The cap over a robot joint's electronics meets its housing on a slant. This part closes the gap between them against dust and the odd splash.

- The housing is a round barrel, 120 mm outside and 110 mm inside, cut off by a plane tilted 24° from square to its axis.
- The cap has the same outside and a 2.5 mm wall. It stops 2 mm from the housing, measured square to the slanted plane.
- Only three small screws hold the cap, on plastic, so the part must yield to a light push.
- It may not stand out past the barrel, nor reach into the bore, where boards and leads go in.
- The cap comes off for service and goes back on.
- Three per robot: 180 a year.

A light clamping force rules out solid rubber; soft foam closes with little push and springs back when the cap comes off. The sheet is 3 mm thick and the gap 2 mm, so it is squeezed by a third.

A round barrel cut on a slant has an elliptical rim, so the flat ring is an ellipse. Across the slant it measures 118 mm outside and 112 inside. Along it, both are divided by cos 24°, which gives 129.2 and 122.6 mm. A round ring would miss the rim at its high and low ends.

The ring's edges stand square to the slant, and the cap comes straight down the barrel, so the foam's top ends up 3 × sin 24° = 1.2 mm toward the low end. A ring 119 mm outside and 110 inside would fit the rim itself, but its top would stand 0.7 mm out past the barrel at the low end and reach 1.2 mm over the bore at the high end. So the ring is 1 mm narrower than the barrel's wall on each side, and is glued to the rim 0.65 mm off centre toward the high end: 0.4 mm of bare rim shows outside it there, and 1.7 mm at the low end. Both edges then lie at least 0.3 mm within the barrel's wall, from the foam's foot to its top, which leaves room for the squeezed foam to bulge and for a small error in gluing. The cap's edge presses on at least 0.8 mm of the ring's width all the way round.

At 180 a year a laser cuts it from sheet without a die.

The model, in FreeCAD, drawn from the barrel's axis:

```python
"""Large cap gasket. Lies flat; on the slanted rim it is squeezed by a third."""

import math

import FreeCAD as App
import Part
from FreeCAD import Vector

GASKET_T = 3
GASKET_INSET = 1  # from the barrel's skin and from its bore
GASKET_SHIFT = 0.65  # toward the rim's high end, since the foam's top ends up toward the low one
barrel = 120
wall = 5
slant = 24


def elliptic_disc(d):
    center = Vector(GASKET_SHIFT, 0, 0)  # x points to the high end
    ellipse = Part.Ellipse(center, d / 2 / math.cos(math.radians(slant)), d / 2)
    return Part.Face(Part.Wire(ellipse.toShape())).extrude(Vector(0, 0, GASKET_T))


outer = elliptic_disc(barrel - 2 * GASKET_INSET)
inner = elliptic_disc(barrel - 2 * wall + 2 * GASKET_INSET)

result = outer.cut(inner)
Part.show(result)
```
